A teaching robot needs grip on smooth tables and school floors. Please design its tyre, 6,000 a year.

It goes on a plastic rim 17 mm wide. The rim has a channel 62.4 mm in diameter, 13.4 mm wide at the bottom, between two lips of 66 mm diameter. Pupils stretch the tyre on by hand, with no glue, and it must not creep round the rim. The finished wheel is to measure about 80 mm across, since that sets the robot's speed. Inboard there are screw heads 9.6 mm from the wheel's mid-plane, and the tyre must stay clear of them.

Each tyre pushes with up to 2 N and carries up to 48 N when somebody leans on one side of the robot. It must not mark floors, and must wipe clean.

Silicone grips smooth floors, stretches easily and wipes clean. It is pressed from a weighed charge in a two-part mould.

An inner rib 13.4 mm wide fills the rim's channel, and the shoulders beside it rest on the lips. The bore is 61 mm on a 62.4 mm bed, so the tyre holds itself by about 2 % stretch. Passing the 66 mm lip takes 8 % for a moment, which silicone allows by hand. At 17 mm it is as wide as the rim and leaves 1.1 mm to the screw heads.

The tread has 40 pockets a side, 3.6 mm wide and 1.2 mm deep, with a plain 3 mm rib round the middle. The mould parts along that rib. Every pocket runs out to the side, so both halves pull straight off with no slides. The parting line leaves a bead 0.15 mm high, which is counted in the 80 mm that the tyre measures as moulded. Stretched onto the rim it measures about 81 mm, which makes the robot a little over 1 % faster and is still about 80 mm. The outer edges are rounded by 2.5 mm.

CAD program (build123d, mm):

```python
"""Tyre."""

from build123d import *

TYRE_R = 40
WHEEL_W = 17
LIP_R = 33
LIP_W = 1.7
BED_R = 31.2
WHEEL_ANGLE = 12
TREAD_POCKETS, POCKET_W, POCKET_DEPTH, TREAD_RIB, SHOULDER_R = 40, 3.6, 1.2, 3, 2.5
SEAM_W, SEAM_H = 0.6, 0.15  # the mould's parting line round the tread
TYRE_STRETCH = 0.7  # on the radius, 2 %
SIDES = (1, -1)


def outline(corners):
    """A face through corners (x, y), rounded where a corner is (x, y, radius)."""
    points = [c[:2] for c in corners]
    if sum(a[0] * b[1] - a[1] * b[0] for a, b in zip(points, points[1:] + points[:1])) < 0:
        points.reverse()
    with BuildSketch(mode=Mode.PRIVATE) as face:
        Polygon(*points, align=None)
        for x, y, radius in [c for c in corners if len(c) > 2]:
            fillet(face.vertices().sort_by_distance((x, y, 0))[0], radius)
    return face.sketch


half, rib, bore, land = WHEEL_W / 2, WHEEL_W / 2 - LIP_W - 0.1, BED_R - TYRE_STRETCH, LIP_R - TYRE_STRETCH
crown = TYRE_R - SEAM_H
with BuildPart() as tyre:
    with BuildSketch(Plane.XZ):
        side = [(bore, rib, 0.5), (land, rib), (land + 0.05, half, 0.3), (crown - 0.15, half, SHOULDER_R), (crown, TREAD_RIB / 2), (crown, SEAM_W / 2), (TYRE_R, SEAM_W / 2)]
        add(outline([*side, *[(r, -z, *rest) for r, z, *rest in reversed(side)]]))
    revolve(axis=Axis.Z)
    for way in SIDES:  # tread pockets, open to the sides
        with BuildSketch(Plane.XY.offset(way * TREAD_RIB / 2)):
            with PolarLocations(crown, TREAD_POCKETS, start_angle=180 / TREAD_POCKETS - WHEEL_ANGLE):
                Rectangle(2 * POCKET_DEPTH, POCKET_W)
        extrude(amount=way * half, mode=Mode.SUBTRACT)

result = tyre.part
```
